A laser scanner looks out of the rounded corner of a robot's base. It needs a dark pane that hides it and lets its infrared beam through.

Radii are from the robot's upright axis, heights from the floor, and angles from the middle of the opening.

- Below, a 3 mm steel rail has its outer face at radius 445 and its top at 72. It has 4.5 holes at height 64, at -9, 0 and 9 degrees. An outer strip will be drawn against the pane by the same screws.
- Lower on the rail's outer face sits the carrier of a rubber bumper, along the whole width of the opening. Its top is at 55.
- The plastic cover's opening is 188 wide and ends at 181. The cover's inner face leans inward, to radius 448.3 at height 190.
- The scanner's front is at radius 442.5, and its beam leaves between 138 and 173.

No load but a light touch. Indoor use; 240 pieces a year.

The pane must fit between rail and cover. It takes its inner radius of 445 from the rail, and 3 mm of thickness brings it to 448, just inside the cover at its top. A 4 mm pane would touch there.

Black acrylic that is clear to infrared does the optical job. It is laser-cut flat and bent hot over a form, which needs no costly tool for 240 pieces.

The pane spans 25 degrees, so it reaches about 3 mm behind the cover on each side. It runs up to 190, 9 above the opening. Its foot starts at 56, 1 above the bumper's carrier, and lies on the top 16 mm of the rail, where three 4.5 holes take the screws. Nothing holds it higher up, so no fixing crosses the beam.

CAD program (FreeCAD, mm):

```python
"""Scanner window."""

import math
import FreeCAD as App
import Part
from FreeCAD import Vector

CLEAR = {3: 3.4, 4: 4.5, 5: 5.5, 6: 6.6, 8: 9}  # clearance holes
COVER_R = 458
RAIL_INSET = 13
RAIL_R = COVER_R - RAIL_INSET
RAIL_SCREW_Z = 64
PANE_ARC, PANE_T, PANE_Z0, PANE_Z1 = 25, 3, 56, 190
STRIP_SCREWS = (-9, 0, 9)
Z = Vector(0, 0, 1)


def polar(r, angle, z=0):
    return Vector(r * math.cos(math.radians(angle)), r * math.sin(math.radians(angle)), z)


r = RAIL_R
t = PANE_T
z0 = PANE_Z0
z1 = PANE_Z1
arc = PANE_ARC
screws = STRIP_SCREWS
d = CLEAR[4]

start = -arc / 2
points = [polar(r, start, z0), polar(r, start, z1), polar(r + t, start, z1), polar(r + t, start, z0)]
profile = Part.Face(Part.makePolygon(points + points[:1]))
strip = profile.revolve(Vector(0, 0, 0), Z, arc)
for angle in screws:
    strip = strip.cut(Part.makeCylinder(d / 2, 3 * t, polar(r - t, angle, RAIL_SCREW_Z), polar(1, angle)))

result = strip
Part.show(result)
```
